- Houses the shoulder drive and wiring of a tabletop cleanroom SCARA, under slight suction; 3,000 a year.
- Datum: shoulder axis on the bench; x rearward, z up, mm.
- Bench: M8 at (−43, ±75), (107, ±75); 6 H7 dowels at (−20, ±75).
- Shoulder plate, Ø134, at z 165: Ø96 pilot, eight M5 on Ø120 from 22.5°. Its motor (Ø92 flange, 60 square) enters from above and hangs to z 53.
- Rear plate, x 135: M4 at y ±55.5, z 5.5 and 159.5.
- Board plate, +y wall: M4 at x 58 and 126, z 18 and 148.
- Conduit, M32 × 1.5, on top at (109, 0); M4 earth lug below it.
- Accessories on top: M4 at (95, ±40), (115, ±40).
- Two M8 stop screws, 82 out at ±35.5°: 1.4 kN sideways (runaway 17 kN), 5 above the top.
- Torque 114 N m, tilt 63 N m. The arm sweeps above z 169.

A closed box with this many seats, 3,000 times a year, suits a die casting in A380 with milled faces.

One core forms the hollow and draws out to the rear with 0.75° of draft, so the rear plate closes the large opening. At the rear the side walls are 4.5 mm and the roof 7 mm; both thicken forwards. The bosses inside run on towards the front, or the core couldn't pass them. The Ø96 bore lets the Ø92 flange through.

The stop screws decide the roof. A runaway's 17 kN, 5 mm up, tips a screw with 85 N m and may dent its thread. Each is threaded through the roof and again through an 8 mm boss below it, a span of 22 mm. One solid boss of that height would be a heavy lump in the casting.

The accessory threads are blind, 4.5 mm deep, so they don't leak. Pockets 5 mm deep lighten the foot from below.

The model, in build123d:

```python
"""Base."""

import math
from functools import cache
from build123d import *

PITCH = {3: 0.5, 4: 0.7, 5: 0.8, 8: 1.25, 20: 1.5, 32: 1.5}
TAP_DRILL = {3: 2.5, 4: 3.3, 5: 4.2, 8: 6.8, 32: 30.5}
CLEAR = {3: 3.4, 4: 4.5, 5: 5.5, 8: 9}
LEAD_IN = 0.5
STOCK = 0.5
DRAFT, CAST_R = 1.5, 1.5  # of cores, bosses and ribs; their root radius
SAVER_D, SAVER_H = 4, 8  # cored holes that thin heavy places


def circle_of(d, count, start=0, centre=(0, 0)):
    """Evenly spaced points on a bolt circle."""
    return at_angles(d, [start + k * 360 / count for k in range(count)], centre)


def at_angles(d, angles, centre=(0, 0)):
    return [(centre[0] + d / 2 * math.cos(math.radians(a)), centre[1] + d / 2 * math.sin(math.radians(a))) for a in angles]


def both_sides(xs, y):
    return [(x, side * y) for x in xs for side in (-1, 1)]


def rise(run, angle):
    return run * math.tan(math.radians(angle))


BASE_R, BASE_REAR, BASE_H, BASE_EDGE_R = 60, 135, 166, 4
BASE_WALL, BASE_FLOOR, BASE_ROOF, CORE_DRAFT, SIDE_DRAFT = 4.5, 5.5, 7, 0.75, 0.6
COLLAR_R, COLLAR_Z, COLLAR_BLEND, COLLAR_FLANK_R = 67, 145, 14, 12
FOOT_W, FOOT_T, FOOT_CORNER_R, FOOT_SEAT_Z, FOOT_SEAT_W = 174, 9.5, 10, 8, 20
FOOT_FRONT, FOOT_ROOT_R, FOOT_STOCK = -61.5, 2, 0.3
FOOT_SQUARE, FOOT_FRONT_BOLT = 150, -43  # four M8 on a 150 mm square
FOOT_HOLES = both_sides((FOOT_FRONT_BOLT, FOOT_FRONT_BOLT + FOOT_SQUARE), FOOT_SQUARE / 2)
DOWEL_D, DOWEL_HOLES = 6, both_sides((-20,), FOOT_SQUARE / 2)  # 6 H7
BASE_SEAT_Z, BASE_SEAT_D, BASE_BORE, BASE_BORE_DEEP = 165, 136, 96, 10
SHOULDER_PLATE_BOLTS = 120
SHOULDER_PLATE_HOLES = circle_of(SHOULDER_PLATE_BOLTS, 8, 22.5)
SHOULDER_STOP_R = 82
SHOULDER_STOPS = at_angles(2 * SHOULDER_STOP_R, (-35.5, 35.5))  # each screw's head carries a urethane ring; the arm, turning from straight forward, meets it at 132.5 degrees and has flattened it at 135
STOP_BOSS_W, STOP_BOSS_Z, STOP_BOSS_T = 20, 144, 8  # each stop bolt is threaded through the roof and a boss on the wall below it, which takes the prying
ROOF_BOSS_D, ROOF_BOSS_Z = 10, 152.5  # under the two rear screws of the shoulder plate
ROOF_SAVERS = both_sides((-47.5, 47.5), SHOULDER_PLATE_HOLES[0][1])  # where those bosses run on to the bore
BASE_USER_HOLES, BASE_USER_THREAD = both_sides((95, 115), 40), 4.5  # M4 for accessories, blind to keep the base tight
REAR_SCREWS = [(y, z) for y in (-55.5, 55.5) for z in (5.5, 159.5)]
REAR_BOSS_R, COLLAR_SLOT = 4, (6, 21, 31)  # slot: width, depth, degrees
COLLAR_SLOT_ANGLES = (90, 135, 180, 225, 270)  # blind, in the collar only
FOOT_POCKET, FOOT_GROOVE, FOOT_BAYS, FOOT_BAY_W = 5, (54, 64), (3, 39, 75), 32
EARTH_RIDGE, EARTH_SPOT_D, EARTH_SPOT_Z = (18, 2.5), 14, 7.8  # a ridge on the floor, spot-faced for the earth lug
SIDE_SCREWS = [(x, z) for x in (58, 126) for z in (148, 18)]
BOARD_PLATE_AT = (92, 83)
CONDUIT_X = 109
CONDUIT_THREAD = 32
HANGING = (Align.CENTER, Align.CENTER, Align.MAX)


def level(z):
    return Plane.XY.offset(z)


def shifted(points, x, y=0):
    return [(px + x, py + y) for px, py in points]


def discs(z, d, points=((0, 0),)):
    with BuildSketch(level(z)) as sketch:
        with Locations(*points):
            Circle(d / 2)
    return sketch.sketch


def tangents(circles):
    """The straight runs of a string drawn anticlockwise round circles (x, y, radius); a negative radius is a hollow."""
    runs = []
    for (x0, y0, r0), (x1, y1, r1) in zip(circles, circles[1:] + circles[:1]):
        out = math.atan2(y1 - y0, x1 - x0) - math.acos((r0 - r1) / math.hypot(x1 - x0, y1 - y0))
        way = Vector(math.cos(out), math.sin(out))
        runs.append((Vector(x0, y0) + way * r0, Vector(x1, y1) + way * r1))
    return runs


def wrapped(z, circles):
    """The outline of that string."""
    runs = tangents(circles)
    with BuildSketch(level(z)) as outline:
        with BuildLine():
            for (start, end), (following, _) in zip(runs, runs[1:] + runs[:1]):
                Line(start, end)
                TangentArc(end, following, tangent=end - start)
        make_face()
    return outline.sketch


def arc_slots(z, d, width, span, angles):
    with BuildSketch(level(z)) as slots:
        for angle in angles:
            SlotArc(Edge.make_three_point_arc(*at_angles(d, (angle - span / 2, angle, angle + span / 2))), width)
    return slots.sketch


def downward(points, z):
    """Places of holes or screws that go down from height z."""
    return [Pos(x, y, z) for x, y in points]


def upward(points, z):
    return [Pos(x, y, z) * Rot(180, 0, 0) for x, y in points]


def drilled(places, d, depth):
    with Locations(*places):
        Cylinder(d / 2, depth, align=HANGING, mode=Mode.SUBTRACT)


def core_depth(size, depth):
    return depth + 2 * PITCH[size]


def tapped(places, size, depth):
    """Blind threads with their core holes."""
    drilled(places, size, depth)
    drilled(places, TAP_DRILL[size], core_depth(size, depth))


def seat(place, d, depth):
    """A bored seat with its lead-in."""
    drilled([place], d, depth)
    with Locations(place):
        Cone(d / 2, d / 2 + LEAD_IN, LEAD_IN, align=HANGING, mode=Mode.SUBTRACT)


def edges_at(part, z):
    return [e for e in part.edges() if all(abs((e @ t).Z - z) < 1e-4 for t in (0, 0.5, 1))]


def round_holes(points, d):
    with Locations(*points):
        Circle(d / 2, mode=Mode.SUBTRACT)


@cache
def base_outside():
    """The outside as cast, parted on y = 0, with stock under the foot."""
    rear, half = BASE_REAR, FOOT_W / 2
    lean = rise(half, SIDE_DRAFT)
    with BuildPart() as foot:
        with BuildSketch(level(-FOOT_T)) as plan:
            Polygon((rear, -half), (rear, half), (FOOT_FRONT, half), (FOOT_FRONT - lean, 0), (FOOT_FRONT, -half), align=None)
            fillet([v for v in plan.vertices() if abs(v.Y) > 1], FOOT_CORNER_R)
        extrude(amount=3 * FOOT_T)
        with BuildSketch(Plane.YZ):
            Polygon((-half, -FOOT_STOCK), (half, -FOOT_STOCK), (half, FOOT_T), (0, FOOT_T + lean), (-half, FOOT_T), align=None)
        extrude(amount=2 * rear, both=True, mode=Mode.INTERSECT)
        for x, y in FOOT_HOLES:  # bolt seats, open to the side
            extrude(wrapped(FOOT_SEAT_Z, [(x, y, FOOT_SEAT_W / 2), (x, 2 * y, FOOT_SEAT_W / 2 + 3)]), FOOT_T, mode=Mode.SUBTRACT)
    with BuildPart() as base:
        with BuildSketch(level(FOOT_T / 2)):
            Circle(BASE_R)
            Rectangle(rear, 2 * BASE_R, align=(Align.MIN, Align.CENTER))
        extrude(amount=BASE_H - FOOT_T / 2)
        with BuildSketch(Plane.XZ) as collar:
            with BuildLine():
                foot_of_blend = (BASE_R - 0.5, COLLAR_Z - COLLAR_BLEND)
                Polyline((COLLAR_R, COLLAR_Z), (COLLAR_R, BASE_H), (0, BASE_H), (0, foot_of_blend[1]), foot_of_blend)
                RadiusArc(foot_of_blend, (COLLAR_R, COLLAR_Z), 2 * COLLAR_BLEND)
            make_face()
            fillet(collar.vertices().sort_by_distance((COLLAR_R, COLLAR_Z))[0], 2 * BASE_EDGE_R)
        revolve(axis=Axis.Z)
        fillet([e for e in edges_at(base, BASE_H) if e.center().X < BASE_REAR], BASE_EDGE_R)
        fillet([e for e in base.edges() if abs(abs(e.center().Y) - BASE_R) < 0.01 and 1 < e.center().X < BASE_R / 2], COLLAR_FLANK_R)
        add(foot.part)
        fillet([e for e in base.edges() if FOOT_T < e.center().Z < FOOT_T + lean and abs(math.hypot(min(e.center().X, 0), e.center().Y) - BASE_R) < 0.01], FOOT_ROOT_R)
    return base.part


def ridges(x, y, r, bottom, top, *tie):
    """A boss on each side. It runs on forward with draft, so that the core draws out past it."""
    run = x + BASE_R
    lean = rise(run, CORE_DRAFT)
    with BuildPart() as boss:
        extrude(Pos(x, y) * wrapped(0, [(0, 0, r), *tie, (-run, 0, r + lean)]), 2 * top)
        with BuildSketch(Plane.XZ):
            Polygon((x - 2 * run, bottom - 2 * lean), (x + run, bottom + lean), (x + run, top - lean), (x - 2 * run, top + 2 * lean), align=None)
        extrude(amount=FOOT_W, both=True, mode=Mode.INTERSECT)
        fillet([e for f in boss.faces() if abs(f.normal_at().Z) > 0.9 for e in f.edges()], CAST_R)
        mirror(about=Plane.XZ)
    return boss.part


@cache
def base_room():
    """The hollow, drawn out to the rear; a ridge in each corner takes a screw of the rear plate."""
    with BuildPart() as room:
        with BuildSketch(Plane.YZ.offset(BASE_REAR)) as mouth:
            with Locations((0, BASE_FLOOR)):
                Rectangle(2 * (BASE_R - BASE_WALL), BASE_H - BASE_ROOF - BASE_FLOOR, align=(Align.CENTER, Align.MIN))
            round_holes(REAR_SCREWS, 2 * REAR_BOSS_R)
            fillet(mouth.vertices(), 3)
            with Locations((0, BASE_FLOOR)):
                Trapezoid(*EARTH_RIDGE, 45, align=(Align.CENTER, Align.MIN), mode=Mode.SUBTRACT)
        extrude(amount=-BASE_REAR - BASE_R, taper=CORE_DRAFT)
        extrude(wrapped(0, [(0, 0, BASE_R - BASE_WALL - 1), (BASE_REAR, 0, 2 * BASE_R)]), BASE_H, mode=Mode.INTERSECT)
        x, y = SHOULDER_STOPS[1]
        r = y + STOP_BOSS_W + rise(BASE_REAR - x, CORE_DRAFT) + BASE_WALL - BASE_R
        add(ridges(x, y, r, STOP_BOSS_Z, STOP_BOSS_Z + STOP_BOSS_T, (0, STOP_BOSS_W, r), (-x - BASE_R, STOP_BOSS_W, r)), mode=Mode.SUBTRACT)
        add(ridges(*SHOULDER_PLATE_HOLES[0], ROOF_BOSS_D / 2, ROOF_BOSS_Z, BASE_H), mode=Mode.SUBTRACT)
    return room.part


@cache
def base_ports():
    """Cored openings in the roof, for the motor and the conduit, and slots that thin the collar between its screws."""
    width, depth, span = COLLAR_SLOT
    with BuildPart() as ports:
        extrude(arc_slots(BASE_H, SHOULDER_PLATE_BOLTS - 1, width, span, COLLAR_SLOT_ANGLES), -depth, taper=2)
        extrude(discs(BASE_H, TAP_DRILL[5] - STOCK, SHOULDER_PLATE_HOLES), -BASE_THREAD, taper=2 * DRAFT)
        extrude(discs(BASE_H, SAVER_D, ROOF_SAVERS), -SAVER_H, taper=2 * DRAFT)
        extrude(discs(BASE_H, BASE_BORE - STOCK), STOP_BOSS_Z - BASE_ROOF - BASE_H, taper=DRAFT)
        extrude(discs(BASE_H, TAP_DRILL[CONDUIT_THREAD] - STOCK, [(CONDUIT_X, 0)]), -2 * BASE_ROOF, taper=2 * DRAFT)
    return ports.part


@cache
def foot_pockets():
    """A groove under the wall, and bays between the bolt pads."""
    inner, outer = FOOT_GROOVE
    with BuildPart() as pockets:
        with BuildSketch(level(-FOOT_STOCK)) as plan:
            with Locations((FOOT_FRONT + 3, 0)):
                Rectangle(BASE_REAR - FOOT_FRONT - 6, 2 * outer, align=(Align.MIN, Align.CENTER))
            with Locations(*[(x, 0) for x in FOOT_BAYS]):
                Rectangle(FOOT_BAY_W, FOOT_W - 2 * BASE_WALL)
            fillet(plan.vertices(), 2)
        extrude(amount=FOOT_POCKET + FOOT_STOCK, taper=4)
        with BuildSketch(level(-FOOT_STOCK)) as floor:
            Circle(inner)
            Rectangle(BASE_REAR, 2 * inner, align=(Align.MIN, Align.CENTER))
            with Locations((BASE_REAR, 0)):  # round the rear plate's screws
                RectangleRounded(3 * BASE_THREAD, 2 * BASE_R - 1, 2)
        extrude(floor.sketch, FOOT_T, taper=-4, mode=Mode.SUBTRACT)
        fillet(edges_at(pockets, FOOT_POCKET), 1)
    return pockets.part


REAR_FACE = Location(Plane.YZ.offset(BASE_REAR))
BOARD_WALL = Pos(BASE_REAR, BASE_R - BASE_WALL, 0) * Rot(0, 0, CORE_DRAFT) * Pos(BOARD_PLATE_AT[0] - BASE_REAR, 0, BOARD_PLATE_AT[1]) * Rot(90, 0, 0)
BOARD_PLATE_HOLES = shifted(SIDE_SCREWS, -BOARD_PLATE_AT[0], -BOARD_PLATE_AT[1])
SIDE_SCREW_PLACES = [BOARD_WALL * Pos(u, v, -BASE_WALL - rise(BASE_REAR - x, CORE_DRAFT)) * Rot(180, 0, 0) for (u, v), (x, _) in zip(BOARD_PLATE_HOLES, SIDE_SCREWS)]
BASE_EARTH = Pos(CONDUIT_X, 0, EARTH_SPOT_Z)  # under the conduit's port, through which it is spot-faced
SINK_D, BASE_THREAD = 9.4, 10  # countersink for ISO 10642 M4; depth of the blind threads
SIDE_HOLE_DEEP = STOP_BOSS_W + 2 * BASE_WALL

with BuildPart() as base:
    add(base_outside())
    for core in (base_room(), base_ports(), foot_pockets()):
        add(core, mode=Mode.SUBTRACT)
    split(bisect_by=Plane.XY)
    drilled([Pos(0, 0, BASE_H)], BASE_SEAT_D, BASE_H - BASE_SEAT_Z)
    seat(Pos(0, 0, BASE_SEAT_Z), BASE_BORE, BASE_BORE_DEEP)
    tapped(downward(SHOULDER_PLATE_HOLES, BASE_SEAT_Z), 5, BASE_THREAD - 1)
    drilled(downward(SHOULDER_STOPS, BASE_H), 8, BASE_H - STOP_BOSS_Z + 1)
    tapped(downward(BASE_USER_HOLES, BASE_H), 4, BASE_USER_THREAD)
    drilled([BASE_EARTH * Pos(0, 0, 2 * STOCK)], EARTH_SPOT_D, 2 * STOCK)
    drilled([BASE_EARTH], 4, EARTH_SPOT_Z)
    drilled([Pos(CONDUIT_X, 0, BASE_H)], CONDUIT_THREAD, 2 * BASE_ROOF)
    drilled(upward(FOOT_HOLES, 0), CLEAR[8], 2 * FOOT_T)
    drilled(upward(DOWEL_HOLES, 0), DOWEL_D, 2 * FOOT_T)
    tapped([REAR_FACE * p for p in downward(REAR_SCREWS, 0)], 4, BASE_THREAD)
    with Locations(*SIDE_SCREW_PLACES):
        CounterSinkHole(CLEAR[4] / 2, SINK_D / 2, SIDE_HOLE_DEEP, 90)

result = base.part
```
